The wheel turns a vacuum feedthrough's rotor at 1/80 of the worm's speed. Heights are from its seat on the rotor.
- Rotor: 141.97 mm pilot, eight M4 threads on 150 mm.
- Worm: hardened steel, one start, right hand, normal module 2.5, 20° pressure angle, 29 mm pitch diameter. Its axis is 5.5 mm up and 114.87 mm from the rotor's.
- Manipulator flange: 152 mm across, underside at 7.5 mm, fitted from above.
- Scale ring: seat at 15.5 mm, four M2.5 screws on 181 mm.
- A fixed plate lies at 15.5 mm, outside 102 mm radius.
- Load: 20 N m when turning, 1.2 kN at the teeth when the motor stalls.
- PFPE grease; 150 °C bake.
- The shop's hobs cut straight teeth only.

Make 60 a year.

Aluminium bronze runs well against a hardened steel worm and lets the contact bed in. The blank is turned and the teeth hobbed.

Eighty teeth of module 2.5 at the worm's 4.95° lead angle give a pitch diameter of 200/cos 4.95° = 200.75 mm, and 205.75 mm outside. The teeth run straight through at that angle, without a throat. Contact is small at first, so the pair must be run in with grease.

A 159 mm recess lets the 152 mm flange sink in. Its floor is a 5 mm web on the rotor. Button heads 2.2 mm high end at 7.2 mm, 0.3 mm below the flange.

The teeth reach beyond the fixed plate's inner edge, so they stop at 14.7 mm and pass 0.8 mm under it. Inside them, a rim of 192 mm diameter rises to 15.5 mm and carries the scale.

The part in CadQuery (millimetres):

```python
"""Worm wheel; z = 0 is its seat. WHEEL_Z, AXIS_Z and SCALE_Z are heights over the lower face of the feedthrough's body."""

from math import acos, asin, cos, degrees, pi, radians, sin, tan
import cadquery as cq

PITCH = {2: 0.4, 2.5: 0.45, 3: 0.5, 4: 0.7, 6: 1, 8: 1.25}
CORE = {2: 1.6, 2.5: 2.05, 3: 2.5, 4: 3.3, 6: 5, 8: 6.8}
CLEAR = {2: 2.4, 2.5: 2.9, 3: 3.4, 4: 4.5}
WHEEL_Z = 36.5
AXIS_Z = 42
SCALE_Z = 52
FLANGE_D = 142
MODULE, TEETH, PRESSURE, BACKLASH, WORM_PD = 2.5, 80, 20, 0.04, 29  # backlash as set at the tightest place
LEAD_ANGLE = degrees(asin(MODULE / WORM_PD))
WHEEL_PD = MODULE * TEETH / cos(radians(LEAD_ANGLE))
LEAD = pi * WHEEL_PD / TEETH
WHEEL_D, WHEEL_H, WHEEL_RECESS, WHEEL_WEB = WHEEL_PD + 2 * MODULE, SCALE_Z - WHEEL_Z, 159, 5
RIM_D, RIM_H = 192, WHEEL_H - 0.8  # the teeth pass under the fixed plate
SCALE_TAP = 8
DOT_R = 90.5
ZERO = 11.25


def tapped(points, d, depth):
    """A blind thread; its core hole goes three pitches deeper."""
    return points.cboreHole(CORE[d], d, depth, depth + 3 * PITCH[d])


def tooth_gap():
    """The room between two involute teeth, on the +x axis."""
    angle = radians(PRESSURE)
    base = WHEEL_PD / 2 * cos(angle)
    flank = []
    for r in (WHEEL_PD / 2 + k * MODULE for k in (-1.25, 0, 1.25)):
        at = acos(base / r)
        half = (LEAD / 2 + BACKLASH) / WHEEL_PD + tan(at) - at - tan(angle) + angle
        flank.append((r * cos(half), r * sin(half)))
    other = [(x, -y) for x, y in flank]
    return (
        cq.Workplane("XY")
        .moveTo(*flank[0])
        .threePointArc(flank[1], flank[2])
        .lineTo(*other[2])
        .threePointArc(other[1], other[0])
        .close()
        .val()
    )


# the teeth run straight through at the worm's lead angle, as the hob cuts no throat
twist = degrees(2 * tan(radians(LEAD_ANGLE)) / WHEEL_PD)
gap = cq.Solid.makeLoft(
    [
        tooth_gap().moved(cq.Location(cq.Vector(0, 0, z), cq.Vector(0, 0, 1), twist * (z + WHEEL_Z - AXIS_Z)))
        for z in (-1, WHEEL_H + 1)
    ],
    True,
)
gaps = cq.Compound.makeCompound(
    [gap.rotate(cq.Vector(0, 0, 0), cq.Vector(0, 0, 1), 360 / TEETH * i) for i in range(TEETH)]
)

wheel = (
    cq.Workplane("XZ")
    .polyline(
        [
            (FLANGE_D / 2, 0),
            (WHEEL_D / 2, 0),
            (WHEEL_D / 2, RIM_H),
            (RIM_D / 2, RIM_H),
            (RIM_D / 2, WHEEL_H),
            (WHEEL_RECESS / 2, WHEEL_H),
            (WHEEL_RECESS / 2, WHEEL_WEB),
            (FLANGE_D / 2, WHEEL_WEB),
        ]
    )
    .close()
    .revolve(360, (0, 0, 0), (0, 1, 0))
    .copyWorkplane(cq.Workplane("XY", origin=(0, 0, WHEEL_H)))
    .polarArray(75, ZERO, 360, 8)
    .hole(CLEAR[4])
)
wheel = tapped(wheel.polarArray(DOT_R, ZERO, 360, 4), 2.5, SCALE_TAP)
wheel = wheel.cut(cq.Workplane(obj=gaps))

result = wheel
```
